Five of these bars lie in the lower layer of a toy's scissor tongue, so 1,000,000 are needed a year. Each is pivoted in its middle and at both ends, 15 mm apart; upper bars cross it 0.06 mm above. The pivots are 2 mm steel rivets that must be fast in this bar, with tails peened to 3 mm across and 0.5 mm high that may not stand out below it. Only the middle pivot of the first bar differs: a 2 mm steel pin, pressed into the bar, that has no peened tail and runs on 5.1 mm below it into the slider that drives the tongue. Crossings lie 6.3 mm apart when folded and 29.3 mm apart when extended. Neighbouring bars in the layer must clear each other throughout, yet touch just past full extension to stop a tug. A jam near the folded end bends the first bar by up to 355 N mm at its middle, in the plane of the scissor. Indoor use; children touch it.

Width is the size that matters. Folded, two parallel bars lie 6.3 × sin 77.9° = 6.16 mm apart; extended, 29.3 × sin 12.4° = 6.29 mm. A bar 5.6 mm wide clears its neighbour by 0.56 mm at worst and butts at a pitch of 29.45 mm, only 0.15 mm past full reach.

With a thickness of 2.4 mm, the section through the middle hole has a modulus of about 11.1 mm³. The jam gives 355/11.1 = 32 MPa, about half of acetal's yield. Acetal also slides without grease and moulds accurately, which a million bars a year call for.

The three holes are 1.98 mm, so the rivets sit tight. Underneath, each opens into a recess 3.4 mm wide and 0.6 mm deep, in which the peened tail stays 0.1 mm below the surface. The slider's pin is as tight in its hole and passes through the recess, so all five bars are alike. The upper face is flat and serves as the parting plane. The ends are round, and the lower edges have a 0.5 mm radius for fingers.

The part in build123d (millimetres):

```python
"""Lower link."""

import math
from build123d import *

draft = 0.75
tight = 0.02
pin_d = 2
link_length = 30
link_width = 5.6
link_thick = 2.4
link_tail_d = 3
link_tail = 0.5
link_round = 0.5


def rod(start, end, d, taper=0.0):
    """A round from start to end, d across at the end and wider toward the start by the taper."""
    start, end = Vector(start), Vector(end)
    length, plane = (end - start).length, Plane(start, z_dir=end - start)
    if not taper:
        return Solid.make_cylinder(d / 2, length, plane)
    return Solid.make_cone(d / 2 + length * math.tan(math.radians(taper)), d / 2, length, plane)


def post(x, y, z0, z1, d, taper=draft):
    """An upright boss or hole, d across at z1."""
    return rod((x, y, z0), (x, y, z1), d, taper)


def bar_outline(places):
    with BuildSketch() as outline:
        with Locations(((places[0] + places[-1]) / 2, 0)):
            SlotCenterToCenter(places[-1] - places[0], link_width)
    return outline.sketch


def rivet_holes(places):
    """The rivets are tight in the lower links, and their tails are peened in a recess underneath."""
    return [hole for x in places for hole in (post(x, 0, 0, link_thick, pin_d - tight, 0), post(x, 0, -5, link_tail + 0.1, link_tail_d + 0.4, 0))]


def link(places, holes, upper):
    """A round-ended link along X, with its outer edges rounded."""
    with BuildPart() as bar:
        extrude(bar_outline(places), amount=link_thick)
        fillet(bar.edges().group_by(Axis.Z)[-1 if upper else 0], link_round)
        add(holes, mode=Mode.SUBTRACT)
    return bar.part


places = (-link_length / 2, 0, link_length / 2)

result = link(places, rivet_holes(places), False)
```
